Before a crew hangs its earthing clamps on a line, somebody drives an electrode into the ground with a hammer. Afterwards it is pulled out by hand.
- At least 600 mm must be in the soil, below the point where the lead is fixed.
- The lead ends in a copper lug with a flat palm, 15 mm wide and 3 mm thick, and a 6.4 mm hole. An M6 bolt with a 12 mm washer and a nut hold it, and a spanner undoes it.
- The hammer must not hit the lug, and a hand needs room to pull.
- It carries up to 4.6 kA for 1 s.
- Length at most 1 m and mass at most 1.3 kg, because it is carried with the set.
- Wet soil and rain; 5,000 a year.

A plain bar stands up to hammering better than a tube or an angle with a welded terminal, and needs no welding. I use mild steel, 15 mm across and 790 mm long, at about 1.0 kg, with yellow zinc against rust.

The terminal's hole is 650 mm above the tip, so it stays 50 mm above soil at full depth. The 140 mm above it give room for hammer and hand.

A round bar would touch a lug only along a line, so two seats are milled. The lug's is 12 mm wide and flat over 38 mm, so the lug can lean to the side. The washer's is 9 mm wide. With the 6.4 mm hole, about 75 mm² remain, which yield near 18 kN. This is the weakest section under the hammer, so the seats are no deeper.

The point is turned over 50 mm to a blunt 2 mm tip. The head is chamfered, so its edge does not spread at once.

CAD program (build123d, mm):

```python
"""Spike."""

from build123d import *

LUG_HOLE = 6.4
SPIKE_D, SPIKE_L, POINT_L, POINT_D, SPIKE_CHAMFER, TERMINAL_AT = 15, 790, 50, 2, 1, 140
LUG_FLAT_AT, LUG_FLAT_L, WASHER_FLAT_AT, WASHER_FLAT_L, FLAT_R = 4.5, 44, 6, 20, 3  # seats 12 and 9 wide

with BuildPart() as spike:
    with BuildSketch(Plane.XZ):
        Polygon((0, 0), (POINT_D / 2, 0), (SPIKE_D / 2, POINT_L), (SPIKE_D / 2, SPIKE_L - SPIKE_CHAMFER),
                (SPIKE_D / 2 - SPIKE_CHAMFER, SPIKE_L), (0, SPIKE_L), align=None)
    revolve(axis=Axis.Z)
    with BuildSketch(Plane.YZ):  # seats of the lug M6 and of the bolt's washer
        for side, at, length in ((1, LUG_FLAT_AT, LUG_FLAT_L), (-1, WASHER_FLAT_AT, WASHER_FLAT_L)):
            with Locations((side * (at + SPIKE_D / 2), SPIKE_L - TERMINAL_AT)):
                RectangleRounded(SPIKE_D, length, FLAT_R)
    extrude(amount=SPIKE_D, both=True, mode=Mode.SUBTRACT)
    with Locations(Pos(Z=SPIKE_L - TERMINAL_AT) * Rot(X=90)):
        Cylinder(LUG_HOLE / 2, SPIKE_D, mode=Mode.SUBTRACT)

result = spike.part
```
